Much of a food-packaging cell is screwed to hollow stainless sections and thin sheet boxes. This part gives those walls an M6 thread.
- Walls are 1.9 to 4.76 mm stainless, with holes cut to suit; seven a cell stand on a wall without a hole, 1.9 to 6.35 mm thick, for earth screws.
- M6 screws reach 7 to 11.4 mm into it, counted from its outer face.
- No water may pass through the thread into the section or box behind.
- On box sections it must end flush. On the sealed boxes it stands 3.3 mm out of a rim and stops the lid there, so that the gasket isn't crushed.
- In the control cabinets it also carries a mounting plate, whose rear face lies 20 mm in front of the back sheet's outer face.
- Screws are tightened to 7 N m.
- 1,068 a year, all alike.

A thread in a 1.9 mm wall would have under two turns, so the thread goes into a plug of its own that is welded into the wall. It is turned from 12.7 mm bright stainless bar and parted off, which suits a thousand a year.

It is 20 mm long, so the same piece also serves as the mounting plate's standoff. The thread is 13 mm deep, past the longest screw's 11.4. The tapping drill goes 3 mm deeper and its point ends 16.9 mm down, which leaves 3 mm of solid floor: the hole is blind and no water passes. On box sections a bevel of 1.2 mm round the outer face takes the weld, which can then be dressed flush. The wall round the thread is 3.35 mm.

The model, in build123d:

```python
"""Weld boss."""

import math
from build123d import *

PITCH = {3: 0.5, 4: 0.7, 5: 0.8, 6: 1, 8: 1.25, 9.73: 0.907, 12: 1.75, 16: 2, 18: 1, 20: 2.5}
BOSS_D = 12.7
BOSS_L = 20
BOSS_THREAD = 13
BOSS_BEVEL = 1.2
LOW = (Align.CENTER, Align.CENTER, Align.MIN)
HIGH = (Align.CENTER, Align.CENTER, Align.MAX)
DOWN = (0, 0, -1)


def bore(at, along, d, depth):
    """A round hole that starts at a point of the piece being built."""
    with Locations(Plane(at, z_dir=along)):
        Cylinder(d / 2, depth, align=LOW, mode=Mode.SUBTRACT)


def drill(at, along, d, depth):
    """A blind hole that ends in a 140 degree point."""
    bore(at, along, d, depth)
    with Locations(Plane(Vector(at) + Vector(along) * depth, z_dir=along)):
        Cone(d / 2, 0, d / 2 * math.tan(math.radians(20)), align=LOW, mode=Mode.SUBTRACT)


def tap(at, along, d, depth):
    """A blind thread, drilled three pitches deeper."""
    bore(at, along, d, depth)
    drill(at, along, round(d - PITCH[d], 1), depth + 3 * PITCH[d])


d = 6

with BuildPart() as boss:
    Cylinder(BOSS_D / 2, BOSS_L, align=HIGH)
    chamfer(boss.edges().sort_by(Axis.Z)[-1], BOSS_BEVEL)  # takes the weld, which is dressed flush
    tap((0, 0, 0), DOWN, d, BOSS_THREAD)

result = boss.part
```
